- Role: an arm inside each side plate that locates a tilted drum and carries one end of the bar on which the drumsticks' buffers sit.
- Datum: the first of two M6 bolts; x runs away from the drum, parallel to its head. The second bolt is at (30.9, −1.1) mm.
- The bolts come from outside the plate; there is no room for nuts inside.
- Drum hoop: outside radius 208, its centre at x = −261.7. The arm's inner face is 57 mm from the drum's middle plane and must meet the hoop.
- Buffer bar: 6 thick, from x = −51 to −22, welded to the inner face.
- Load: 296 N square to x, at x = −43, at every blow.
- 400 a year, two per machine.

The arm reaches from the bolts to the hoop, so its length follows: the front end lies at x = −61.6, where the hoop passes the inner face, and the back end 10 mm behind the second bolt. That makes a straight bar of 102.5 × 22 mm.

I laser-cut it from 5 mm mild steel, which welds well to the buffer bar. Both holes are tapped M6, since nuts have no room; 5 mm gives five full turns of thread.

The blow bends the arm about its first bolt with 296 × 43 = 12.7 N m. Set on edge, the 22 mm depth with its hole has 395 mm³, so the stress is 32 MPa. That is low enough for a load that repeats over a million times a year. Threads are cut and paint applied after welding.

The part in build123d (millimetres):

```python
"""Drum rest. Drawn along the head's slope from its first bolt; the front end meets the hoop. Both holes are M6."""

from math import cos, radians, sin, sqrt
from build123d import *

THICK = 5
INNER_Y = 62  # side plates
DRUM, DRUM_TILT = (101, 284), 27  # middle of the head
FLESH_D = 416
HOOP_D = FLESH_D
REST_BOLTS, REST_W = ((331, 159), (358, 144)), 22


def polar(p, r, angle):
    return p[0] + r * cos(radians(angle)), p[1] + r * sin(radians(angle))


def carried(p, offset, angle=0):
    """A point that is offset from p on a link turned by angle."""
    return polar(polar(p, offset[0], angle), offset[1], angle + 90)


O = (0, 0)

u, h = carried(O, (REST_BOLTS[0][0] - DRUM[0], REST_BOLTS[0][1] - DRUM[1]), DRUM_TILT)
second = carried(O, (REST_BOLTS[1][0] - REST_BOLTS[0][0], REST_BOLTS[1][1] - REST_BOLTS[0][1]), DRUM_TILT)
front, back = sqrt((HOOP_D / 2) ** 2 - (INNER_Y - THICK) ** 2) - u, second[0] + 10
with BuildPart() as arm:
    with BuildSketch():
        with Locations(((front + back) / 2, 0)):
            RectangleRounded(back - front, REST_W, 2)
        with Locations(O, second):
            Circle(6 / 2, mode=Mode.SUBTRACT)
    extrude(amount=THICK)

result = arm.part
```
